- The fixed former of a hand tube bender: 12.7 mm tube is bent round it to 38.1 mm centre-line radius, from the −x side over the top to +x.
- Datum: bore centre, mid-thickness; x right, y up, z to the front.
- A link turns against the back at z −10, on a 10.4 mm pin. The pin's head starts at z 11.6, and two nested wave washers, 21 mm across, need 2.6 mm under it.
- A shoe sweeps round with its sole 39.5 mm from the centre.
- Below, a frame offers a seat at y −21.5 between shoulders 20.2 mm apart, with an M8 screw at x 10 reaching 12 mm in, and half of a 6 × 16 mm dowel at x −3.
- A finger's corner stands at (−42, −24); the tube must slip in between it and this part.
- Angle marks every 22.5° over 180°.
- Pin load 1.35 kN; falls of 2 m; damp.
- Yearly need: 8,000.

Groove and bore must run true to each other, so both are turned in one chucking. The blank is a C45 drop forging with 4 mm extra on the back to chuck by, faced off later. Steel suits the 3.55 mm walls beside the groove, which take the knocks.

The groove's root is at 31.75 mm radius, so a 12.7 mm tube lies at 38.1 mm. It is 12.9 mm wide, a half circle with walls 0.8 mm longer, to keep the tube from spreading. The rim ends at 39 mm, 0.5 mm inside the shoe's sweep.

A straight relief, 25.5 mm from the centre at mid-thickness, starts about 1° behind zero at the rim. It leaves about 19 mm to the finger's corner in side view without touching the working groove.

The front is forged 1.5 mm deep round the boss, so only the boss and the ring with the nine ticks are faced. The boss is cut down to z 9 to give the washers their 2.6 mm. The M8 thread is 16 mm deep, and the dowel is pressed in.

The part in FreeCAD (millimetres):

```python
"""Wheel."""

import FreeCAD as App
import Part
from FreeCAD import Vector
from math import radians, sqrt, tan

TUBE_D, BEND_R = 12.7, 38.1  # 1/2 inch OD refrigeration tube, radius at its centre line
GROOVE_R = TUBE_D / 2 + 0.1
ROOT_R = BEND_R - TUBE_D / 2
WIDTH = 20  # wheel and shoe
PIVOT_D = 10.5  # the bore of a DIN 137 B 10 washer
MOUTH_D, MOUTH_ANGLE = 11.5, 60  # the pin's lead-in
DRAFT, STOCK = 7, 1  # forgings: draft, and stock on cut faces
SLANT = (WIDTH / 2 + STOCK) * tan(radians(DRAFT))  # what the draft takes off a side wall
TICK_W, TICK_DEEP = 1.2, 0.57  # engraved as a 90 degree vee
WHEEL_R, WHEEL_EDGE = 39, 0.5
FLAT = 21.5  # the seat, below the centre
RELIEF, RELIEF_ANGLE = 25.5, 38  # loading relief: distance from the centre at the parting, slope
FIELD_R, FIELD_DEEP, FIELD_RIM, FIELD_DRAFT, BOSS_D = 26.5, 1.5, 2, 15, 22
TICKS, TICK_STEP, TICK_OUT, TICK_LONG, TICK_SHORT = 9, 22.5, 38, 5, 4
SCREW_X = 10
SCREW_D = 8
SCREW_PITCH = 1.25
TAP_DEEP, TAP_DRILL_DEEP = 16, 18.5
DOWEL_X = -3
DOWEL_D = 6
DOWEL_DEEP = 8.5
WASHER_T = 1
BOSS_Z, SPOT_D = WIDTH / 2 - WASHER_T, BOSS_D + 2  # the wheel's boss is faced down for the second washer


def drilled(x, d, depth, drill_d, drill_depth):
    """A blind hole up from the flat, with the point of a 140 degree drill."""
    profile = Part.makePolygon([
        Vector(x, -FLAT, 0),
        Vector(x + d / 2, -FLAT, 0),
        Vector(x + d / 2, -FLAT + depth, 0),
        Vector(x + drill_d / 2, -FLAT + depth, 0),
        Vector(x + drill_d / 2, -FLAT + drill_depth, 0),
        Vector(x, -FLAT + drill_depth + drill_d / 2 * tan(radians(20)), 0),
        Vector(x, -FLAT, 0),
    ])
    return Part.Face(profile).revolve(Vector(x, -FLAT, 0), Vector(0, 1, 0), 360)


def to_relief(tool):
    """Turn a tool made for a relief on +X to the relief's place."""
    return tool.rotated(Vector(0, 0, 0), Vector(0, 0, 1), -90 - RELIEF_ANGLE)


def field_outline(z, grow):
    """The field's outer edge at a height, with the relief on +X."""
    radius = FIELD_R + grow
    relief = RELIEF - SLANT - FIELD_RIM + grow
    half = sqrt(radius**2 - relief**2)
    start, end = Vector(relief, -half, z), Vector(relief, half, z)
    return Part.Wire([
        Part.Arc(start, Vector(-radius, 0, z), end).toShape(),
        Part.LineSegment(end, start).toShape(),
    ])


def wheel_field():
    """Sunk round the boss; it runs out at the flat."""
    bottom, height = WIDTH / 2 - FIELD_DEEP, FIELD_DEEP + 2 * STOCK
    spread = height * tan(radians(FIELD_DRAFT))
    outer = Part.makeLoft([field_outline(bottom, 0), field_outline(bottom + height, spread)], True)
    boss = Part.makeCone(BOSS_D / 2, BOSS_D / 2 - spread, height, Vector(0, 0, bottom))
    field = outer.cut(boss)
    floor = min(field.Faces, key=lambda face: face.CenterOfMass.z)
    return to_relief(field.makeFillet(1, floor.Edges))


def wheel_ticks():
    """Angle and length of each tick; zero is at the left."""
    return [(180 - i * TICK_STEP, TICK_SHORT if i % 2 else TICK_LONG) for i in range(TICKS)]


def slot(x, z, length, width):
    """Outline of a level slot along X, centred at x."""
    r = width / 2
    left, right = x - length / 2 + r, x + length / 2 - r
    a, b = Vector(left, -r, z), Vector(right, -r, z)
    c, d = Vector(right, r, z), Vector(left, r, z)
    return Part.Wire([
        Part.LineSegment(a, b).toShape(),
        Part.Arc(b, Vector(right + r, 0, z), c).toShape(),
        Part.LineSegment(c, d).toShape(),
        Part.Arc(d, Vector(left - r, 0, z), a).toShape(),
    ])


wheel = Part.makeCylinder(WHEEL_R, WIDTH, Vector(0, 0, -WIDTH / 2))
wheel = wheel.makeChamfer(WHEEL_EDGE, [e for e in wheel.Edges if isinstance(e.Curve, Part.Circle)])

# a half circle and straight walls
groove_x = ROOT_R + GROOVE_R
groove_arc = Part.Arc(
    Vector(groove_x, 0, -GROOVE_R),
    Vector(ROOT_R, 0, 0),
    Vector(groove_x, 0, GROOVE_R),
).toShape()
groove_walls = Part.makePolygon([
    Vector(groove_x, 0, GROOVE_R),
    Vector(2 * WHEEL_R, 0, GROOVE_R),
    Vector(2 * WHEEL_R, 0, -GROOVE_R),
    Vector(groove_x, 0, -GROOVE_R),
])
groove = Part.Face(Part.Wire([groove_arc] + groove_walls.Edges))
groove = groove.revolve(Vector(0, 0, 0), Vector(0, 0, 1), 360)

# loading relief, drafted both ways from the parting
relief_profile = Part.makePolygon([
    Vector(RELIEF, -2 * WHEEL_R, 0),
    Vector(RELIEF - SLANT, -2 * WHEEL_R, WIDTH / 2 + STOCK),
    Vector(2 * WHEEL_R, -2 * WHEEL_R, WIDTH / 2 + STOCK),
    Vector(2 * WHEEL_R, -2 * WHEEL_R, -WIDTH / 2 - STOCK),
    Vector(RELIEF - SLANT, -2 * WHEEL_R, -WIDTH / 2 - STOCK),
    Vector(RELIEF, -2 * WHEEL_R, 0),
])
relief = to_relief(Part.Face(relief_profile).extrude(Vector(0, 4 * WHEEL_R, 0)))

seat = Part.makeBox(4 * WHEEL_R, WHEEL_R, 2 * WIDTH, Vector(-2 * WHEEL_R, -FLAT - WHEEL_R, -WIDTH))

wheel = wheel.cut(groove).cut(relief).cut(wheel_field()).cut(seat)

# boss face and pivot
wheel = wheel.cut(Part.makeCylinder(SPOT_D / 2, FIELD_DEEP, Vector(0, 0, BOSS_Z)))
wheel = wheel.cut(Part.makeCylinder(PIVOT_D / 2, 2 * WIDTH, Vector(0, 0, -WIDTH)))
mouth_deep = MOUTH_D / 2 / tan(radians(MOUTH_ANGLE / 2))
wheel = wheel.cut(Part.makeCone(MOUTH_D / 2, 0, mouth_deep, Vector(0, 0, BOSS_Z), Vector(0, 0, -1)))

for angle, length in wheel_ticks():
    x = TICK_OUT - length / 2
    tick = Part.makeLoft([
        slot(x, WIDTH / 2, length, TICK_W),
        slot(x, WIDTH / 2 - TICK_DEEP, length - 2 * TICK_DEEP, TICK_W - 2 * TICK_DEEP),
    ], True, True)
    wheel = wheel.cut(tick.rotated(Vector(0, 0, 0), Vector(0, 0, 1), angle))

wheel = wheel.cut(drilled(SCREW_X, SCREW_D, TAP_DEEP, SCREW_D - SCREW_PITCH, TAP_DRILL_DEEP))  # M8
wheel = wheel.cut(drilled(DOWEL_X, DOWEL_D, DOWEL_DEEP, DOWEL_D - 0.2, DOWEL_DEEP + 1))

result = wheel.removeSplitter()
Part.show(result)
```
